- Turns a crank's motion into the swing of a toy robot's thigh. Two per toy, 200,000 a year.
- Datum: hip axis; x from the robot's middle.
- Turns on a fixed 4 mm steel shaft that ends at x 21.5. The gearbox face is at x 10.
- Crank axis 14.43 from the hip. Its 3 mm acetal pin runs on a 2.5 throw, from x 12.0 to 14.1, and in mid-swing pushes with 24 N, or 60 N when the overload clutch lets go. A larger eccentric ends at x 12.0.
- The body's side wall is at x 14.4 to 16, with a slot 9.9 wide that ends half round about the hip axis and is open to the rear. The lever goes in from behind, and must keep the leg from being pulled off.
- Thigh: begins at x 16.4, must not turn on the lever, and is drawn on by a 2.3 mm screw from outside. Its seam is at x 25.5; the lever may run 3 past it.
- 100 turns a minute, greased.

A slot turns the pin's circle into a swing of asin(2.5 / 14.43) = 10° each way. It is 3.15 wide and 0.4 longer than the pin's path.

Acetal slides on steel and on itself, so shaft and pin need no bushes. Injection moulding makes arm, hub and square as one piece, with the bore along the tool's opening.

The arm is 1.8 thick, to fit between eccentric and body wall. At 60 N the pin presses on the slot with 60 / (3 × 1.8) = 11 MPa. Taken as a beam fixed at both ends, the slot's side wall, 1.8 × 2.5 where the pin pushes near its end, sees about 36 MPa.

A 12.6 rim inside the body's wall holds the leg on; it overlaps the 9.9 slot by 1.35 above, below and in front. Outside, a 9.2 hub passes the wall, then a 6.4 square 7.9 long carries the thigh. A 5 mm tip with a 1.8 pilot takes the screw. The shaft's bore reaches x 21.7, well into the square, so steel backs the plastic there.

The model, in CadQuery:

```python
"""Hip lever. z runs outward along the hip axis, from 0 at the brief's x 12.1; x points from the hip to the crank axis."""

import math
import cadquery as cq

HIP = (-9, 88.5)
LEG_X = 25.5
CRANK = (-5.5, 102.5)
THROW = 2.5
CORE_DRAFT = 0.6
LEAD_IN = 0.5
PILOT_D = 1.8
BOSS_D = 5
THIGH_FLAT = 9.1
CASE_HALF = 10
END_PLAY = 0.15
CRANK_PIN_D = 3
LEVER_X, LEVER_T, LEVER_HUB_D, LEVER_SQUARE, LEVER_END, LEVER_TIP, SLOT_WALL = 12.1, 1.8, 9.2, 6.4, 24.3, 28.5, 3
SHAFT_D = 4
HIP_SHAFT_LONG = 43


def rise(length, degrees):
    return length * math.tan(math.radians(degrees))


def level(z):
    return cq.Workplane("XY", origin=(0, 0, z))


def square_loft(side0, side1, z0, z1):
    """A square of side0 at z0, drawn to a square of side1 at z1."""
    return level(z0).rect(side0, side0).workplane(offset=z1 - z0).rect(side1, side1).loft(ruled=True)


def turned(points):
    """A profile of (radius, z) points, revolved about the hip axis."""
    return cq.Workplane("XZ").polyline(points).close().revolve(360, (0, 0), (0, 1))


def lever_bore():
    r, z0, z1 = (SHAFT_D + 0.12) / 2, -3, HIP_SHAFT_LONG / 2 + 0.2 - LEVER_X
    return turned([(0, z0), (r + rise(z1 - z0, 0.5), z0), (r, z1), (0, z1)])


def lever_boss(z0, z1, chamfer=0.4):
    r = BOSS_D / 2
    top = r - rise(z1 - z0, 0.5)
    return turned([
        (0, z0),
        (r, z0),
        (r - rise(z1 - chamfer - z0, 0.5), z1 - chamfer),
        (top - chamfer, z1),
        (0, z1),
    ])


reach, inside = math.dist(HIP, CRANK), CASE_HALF + END_PLAY - LEVER_X
hub, end, tip = (x - LEVER_X for x in (LEG_X - THIGH_FLAT, LEVER_END, LEVER_TIP))

arm = level(0).polyline([(0, -6), (reach, -4.2), (reach, 4.2), (0, 6)]).close().extrude(LEVER_T)
eye = level(0).center(reach, 0).ellipse(THROW + CRANK_PIN_D / 2 + 1.9, CRANK_PIN_D / 2 + SLOT_WALL).extrude(LEVER_T)
slot = level(0).center(reach, 0).slot2D(2 * THROW + 0.4 + CRANK_PIN_D + 0.15, CRANK_PIN_D + 0.15).extrude(LEVER_T)
plate = (
    level(0)
    .circle(LEVER_HUB_D / 2 + 1.7)  # its rim lies inside the body's side wall, and keeps the leg on
    .extrude(LEVER_T)
    .union(arm)
    .union(eye)
    .cut(slot)
)

shoulder = end - LEAD_IN

lever = (
    plate
    .union(level(0).circle((SHAFT_D + 3) / 2).extrude(inside))
    .union(level(LEVER_T).circle(LEVER_HUB_D / 2).extrude(hub - LEVER_T))
    .union(square_loft(LEVER_SQUARE + 2 * rise(shoulder - hub, CORE_DRAFT), LEVER_SQUARE, hub, shoulder))
    .union(square_loft(LEVER_SQUARE, LEVER_SQUARE - 2 * LEAD_IN, shoulder, end))
    .union(lever_boss(end, tip))
    .cut(lever_bore())
    .cut(level(0).circle(PILOT_D / 2).extrude(tip))
)

result = lever
```
